- Links a camera head to its tilt shaft; one at each end, so 300 a year for 150 robots.
- Datum: shaft axis, with the head upward (mm).
- Shaft: Ø20, with a 6 wide key that stands 2.5 proud toward the head, its sides straight for 7.
- Head carrier: a bar 48 wide, from 37 to 45 above the axis. Its end has M4 threads 41 above the axis, ±15 from its middle.
- Along the shaft: a fixed seal housing ends 0.5 inboard of the arm, and the shaft offers 10 of seat.
- Swing: 30° down to 90° up. A fixed ledge lies 35 below the axis; under the arm, 36 ahead of the axis and 25 behind it, screw heads stand 4 high on the ledge. A fixed wall 46 ahead of the axis rises to 13 above it.
- Torque: 36 N m from a 150 N push, in either direction; one arm may take it all.
- The aim must not develop play. Outdoors.

The aim depends on this joint having no backlash, and a key alone works loose under reversing loads. I use both: the key sets the angle, and a slit hub clamped on the shaft removes the play.

The arm is 10 mm thick 6061, milled to a Ø48 hub that runs straight into a 48 mm wide end, 45 mm above the axis and level with the carrier's top. The hub's 24 mm radius clears the ledge by 11 mm through the whole swing, and the clamp screw's head, which stands out to 27 mm, clears it by 8. The arm's side passes the ledge's screw heads by 7 mm at 90° up, and the wall by 9 at 30° down. Two Ø4.5 holes meet the carrier's threads, but the screws alone would slip: 36 N m / 30 mm is 1.2 kN a screw, and an M4 tightened to about 4 kN holds only 0.6 kN by friction (0.15). The play in the holes would then let the aim shift by about 1° either way. So two Ø4 × 20 dowels, pressed in from outside, cross the joint as well, 41 mm above the axis and ±8 mm from the arm's middle. I ask the carrier's designer for the same two holes in each of its ends, 10 mm deep, reamed together with the arms' while a keyed Ø20 bar lines up both arms. The dowels carry 36 N m / 16 mm = 2.25 kN each, or 56 N/mm² on 4 × 10 mm.

If the clamp did nothing, the key would carry 36 N m / 10 mm = 3.6 kN on about 2.5 × 7 mm, or 206 N/mm². 6061-T6 yields at about 276.

A 2 mm slit opens the hub on the side away from the head, and an M5 screw crosses it 15 mm from the axis, its head in a milled notch. The slit is cut last, so that bore and keyway are finished in a stiff part.

The part in CadQuery (millimetres):

```python
"""Tilt arm."""

import cadquery as cq

TILT_Z = 812
ARM_T = 10
ARM_W = 48
SADDLE_T = 8
TILT_BEARING = (20, 32, 7)
ARM_KEY = (6, 10)
ARM_KEYWAY = 2.8
ARM_SLIT, ARM_CLAMP_AT, ARM_NOTCH_R = 2, (-15, -14), 2.5  # each arm is slit and clamped on the shaft, so that its key has no play to pound out
HEAD_Z = 857
CLEAR = {2: 2.4, 2.5: 2.9, 3: 3.4, 4: 4.5, 5: 5.5, 6: 6.6, 8: 9}

SADDLE_Z = HEAD_Z - SADDLE_T - TILT_Z
ARM_CLAMP = cq.Workplane("XZ", origin=(*ARM_CLAMP_AT, ARM_T / 2))
ARM_SCREWS = [(SADDLE_Z + SADDLE_T / 2, y) for y in (-15, 15)]
ARM_DOWELS = [(SADDLE_Z + SADDLE_T / 2, y) for y in (-8, 8)]  # they take the torque, as the screws alone would slip; reamed together with the carrier


def make_tilt_arm():
    """The head lies toward +x."""
    notch = (  # the seat of the clamp screw's head
        cq.Workplane("XY")
        .box(ARM_W, ARM_W, ARM_T, centered=False)
        .edges("|Z")
        .fillet(ARM_NOTCH_R)
        .translate((ARM_CLAMP_AT[0] + 5 + ARM_NOTCH_R - ARM_W, ARM_CLAMP_AT[1] - ARM_W, 0))
    )
    keyway = cq.Workplane("XY").box(
        TILT_BEARING[0] / 2 + ARM_KEYWAY, ARM_KEY[0], ARM_T, centered=(False, True, False)
    )
    return (
        cq.Workplane("XY")
        .circle(ARM_W / 2)
        .extrude(ARM_T)
        .union(
            cq.Workplane("XY").box(SADDLE_Z + SADDLE_T, ARM_W, ARM_T, centered=(False, True, False))
        )
        .pushPoints([(-ARM_W / 2, 0)])
        .rect(ARM_W, ARM_SLIT)
        .cutBlind(ARM_T)
        .cut(notch)
        .pushPoints([(0, 0)])
        .circle(TILT_BEARING[0] / 2)
        .cutBlind(ARM_T)
        .cut(keyway)
        .pushPoints(ARM_SCREWS)
        .circle(CLEAR[4] / 2)
        .cutBlind(ARM_T)
        .pushPoints(ARM_DOWELS)
        .circle(4 / 2)
        .cutBlind(ARM_T)
        .copyWorkplane(ARM_CLAMP)
        .pushPoints([(0, 0)])
        .hole(CLEAR[5], -ARM_CLAMP_AT[1])
        .pushPoints([(0, 0)])
        .hole(5, ARM_W)
    )


result = make_tilt_arm()
```
